The lower end of a C-shaped gripper frame needs a level member that carries the pivot of a tilting carrier. Taking the pivot axis as datum, a strut of 50.8 mm square tube with a 3 mm wall comes down at 50° to the horizontal, and its centreline reaches pivot height 175 mm behind the axis; two cheek plates that hold the pivot pin stand 50.8 mm apart and reach 68 mm back. The carrier's lever sweeps a circle of 39 mm radius between the cheeks. If the panel jams, the tilt cylinder and the weight together load the pivot with 4.4 kN down and 2.9 kN forward, and the frame must stay airtight, with a 4.76 mm plate closing this end.

The foot continues the strut, so it uses the same S235 tube, 50.8 mm square with a 3 mm wall, sawn to length. At the rear it is mitred at 25°, half the strut's slope. The two cut faces then match all round, and one airtight weld joins them.

The front end is cut square, 46 mm behind the pivot. With its closing plate on, it stands 41 mm away and clears the lever's sweep by about 2 mm. The cheeks lap its sides by 22 mm there, which gives them their welds. The centreline length comes to 129 mm.

The jam load bends the foot most at the mitre: 4.4 kN × 175 mm = 770 N m, or about 95 MPa. That is well below the 235 MPa yield for a load that should be rare, so the thin wall is enough. The foot has no holes, which leaves nothing to seal but its two ends.

CAD program (CadQuery, mm):

```python
"""Foot. The origin is the middle of the mitred end, 175 mm behind the pivot axis and level with it; z runs forward along the tube, x points down."""

import math
import cadquery as cq


def sin(degrees):
    return math.sin(math.radians(degrees))


def cos(degrees):
    return math.cos(math.radians(degrees))


def tan(degrees):
    return math.tan(math.radians(degrees))


WALL, CORNER = 3, 6  # of the square tubes
FRAME_W = 50.8
LEG_X = -688
KNEE_Z = -457
STRUT_SLOPE = 50
PIVOT = cq.Vector(-257, 0, -762)
STRUT_L = (KNEE_Z - PIVOT.z) / sin(STRUT_SLOPE)
HEEL_X, FOOT_END = LEG_X + STRUT_L * cos(STRUT_SLOPE), -303

length = FOOT_END - HEEL_X  # a sawn length along z, with its mitres
start, end = -STRUT_SLOPE / 2, 0
over = FRAME_W


def rounded_bar(w, r):
    return (
        cq.Workplane("XY", origin=(0, 0, -over))
        .rect(w, w)
        .extrude(length + 2 * over)
        .edges("|Z")
        .fillet(r)
    )


bar = rounded_bar(FRAME_W, CORNER).cut(rounded_bar(FRAME_W - 2 * WALL, CORNER - WALL))

# side view of the sawn length, wider than the tube
sawn = (
    cq.Workplane("XZ")
    .polyline([
        (-over, -over * tan(start)),
        (over, over * tan(start)),
        (over, length + over * tan(end)),
        (-over, length - over * tan(end)),
    ])
    .close()
    .extrude(over, both=True)
)

result = bar.intersect(sawn)
```
